A steered wheel on a camera dolly swings on a fork, and this pin is the fork's vertical axis. The fork is 122.2 mm tall outside, give or take half a millimetre, because it is bent from plate; its two 8 mm arms have 16 mm reamed holes. Between them stands a fixed block with two bronze bushes, 16.03 mm in bore when pressed in, their centres 41 mm above and below the block's middle. A wheel load of 1.1 kN acts 98 mm to the side of the pin. The pin must stay in place without squeezing the fork, and must come out for new bushes. It works indoors, and 120 are made a year.

The fork's height varies, so a plain bolt would either rattle or pinch it. This pin has its own shoulder. The shank is 122.9 mm long, 0.7 mm more than the nominal fork, so the washer and M12 lock nut seat on the pin and leave the fork free.

The wheel's moment is 1.1 kN × 98 mm = 108 N m. Across arms 114 mm apart, that is about 940 N each. From arm to bush the lever is 16 mm, which gives 15 N m and 38 MPa in the shank. C45 carries this easily.

The shank is 15.95 mm, for 0.08 mm of running clearance in the bushes. A 26 mm head, 6 mm thick, holds the top. The shank is loose in fork and bushes, so with a plain round head nothing would keep the pin from turning with the lock nut, either on fitting or when it must come out for new bushes. The head therefore has two flats, 22 mm across, for a spanner; at the flats it still reaches 3 mm past the edge of the fork's hole. The part is turned and threaded on a centre in line with the shank, with a 9.4 mm relief behind the thread. The flats are milled, and the pin is then zinc-plated.

The part in CadQuery (millimetres):

```python
"""Kingpin. z = 0 is the underside of its head, on top of the fork, 61.1 mm above the block's middle."""

import cadquery as cq

KNUCKLE_T = 8
KNUCKLE_GAP = 106.2
KNUCKLE_H = KNUCKLE_GAP + 2 * KNUCKLE_T
KINGPIN_D = 16
KINGPIN_PLAY = 0.7
KINGPIN_FLATS = 22  # across the head, for a spanner that holds the pin against the lock nut

shank = KNUCKLE_H + KINGPIN_PLAY
shank_r = (KINGPIN_D - 0.05) / 2

p = (
    cq.Workplane("XZ")
    .polyline([
        (0, 6), (13 - 1, 6), (13, 6 - 1), (13, 0),
        (shank_r, 0), (shank_r, -shank + 0.5), (shank_r - 0.5, -shank),
        (4.7, -shank), (4.7, -shank - 3),
        (6, -shank - 3), (6, -shank - 21 + 1.3), (6 - 1.3, -shank - 21), (0, -shank - 21),
    ])
    .close()
    .revolve(360, (0, 0), (0, 1))
)
flats = (
    cq.Workplane("XY")
    .pushPoints([(side * (KINGPIN_FLATS / 2 + 5), 0) for side in (-1, 1)])
    .box(10, 30, 20)  # passes clear of the shank
)

result = p.cut(flats)
```
